Light for the workspace of a bench-top anaerobic chamber comes from a lamp that stands on its roof. We need the pane underneath it.

The roof opening is 1,066 x 332 mm, in a flat steel frame. All sizes here count from the opening's edge and the frame's upper face. A sponge ring 20 mm wide and 4 mm thick lies round the opening and seals at 25 to 40% squeeze. Clamp strips hold the pane down. Their undersides stop 12.3 mm above the frame and reach from the studs to 10 mm short of the opening. The M5 studs are centred 27 mm outside the opening.

Gas pushes up with at most 500 Pa, or 177 N over the opening. The lamp weighs about 24 N and rests on six 12 mm pads. Expect room temperature swings of 20 K, daily wiping with mild disinfectant, and knocks from needles and wire loops. We make 100 chambers a year, with one pane each.

Acrylic lets the lamp's light through and does not shatter when a wire loop knocks it. It stands mild disinfectant but must never see alcohol.

The strips stop 12.3 mm above the frame. A 9.5 mm sheet leaves 2.8 mm for the sponge, which is then squeezed by 30%. The squeeze stays within 25 to 40% only if the sheet is 9.3 to 9.9 mm thick. Cast sheet sold as 9.5 mm can be 1 mm off, which would give 5 or 55%, so each sheet must be measured along the pane's edges before it is cut, and used only if it lies within those limits. Strength does not decide the thickness: at 500 Pa the stress is 0.75 x 0.0005 x 332²/9.5² = 0.5 MPa.

The pane measures 1,106 x 372 mm, so it covers the full 20 mm width of the sponge. Its edges stay 4.5 mm clear of the studs. Over 20 K the length changes by 1,106 x 0.00007 x 20 = 1.5 mm, so the pane can grow without touching them.

It has no holes. Clamping by the edge avoids cracks that start at drilled holes, and leak paths as well. A plain rectangle is laser-cut from stock sheet, with no tooling.

CAD program (CadQuery, mm):

```python
"""Roof pane. The origin is the middle of its underside, 2.8 mm above the frame's upper face."""

from math import radians, tan
import cadquery as cq

SHELL_T = 1.9
DEEP = 734
KNEE = 360
TOP = 685
SLOPE = 45
FRAME_HALF = 571
BROW = (TOP - KNEE) / tan(radians(SLOPE))
ROOF_FROM, ROOF_TO = BROW + 3, DEEP + SHELL_T
ROOF_T = 9.5
PANE_IN = 18
t = ROOF_T

pane = cq.Workplane("XY").box(
    2 * (FRAME_HALF - PANE_IN),
    ROOF_TO - ROOF_FROM - 2 * PANE_IN,
    t,
    centered=(True, True, False),
)

result = pane
```
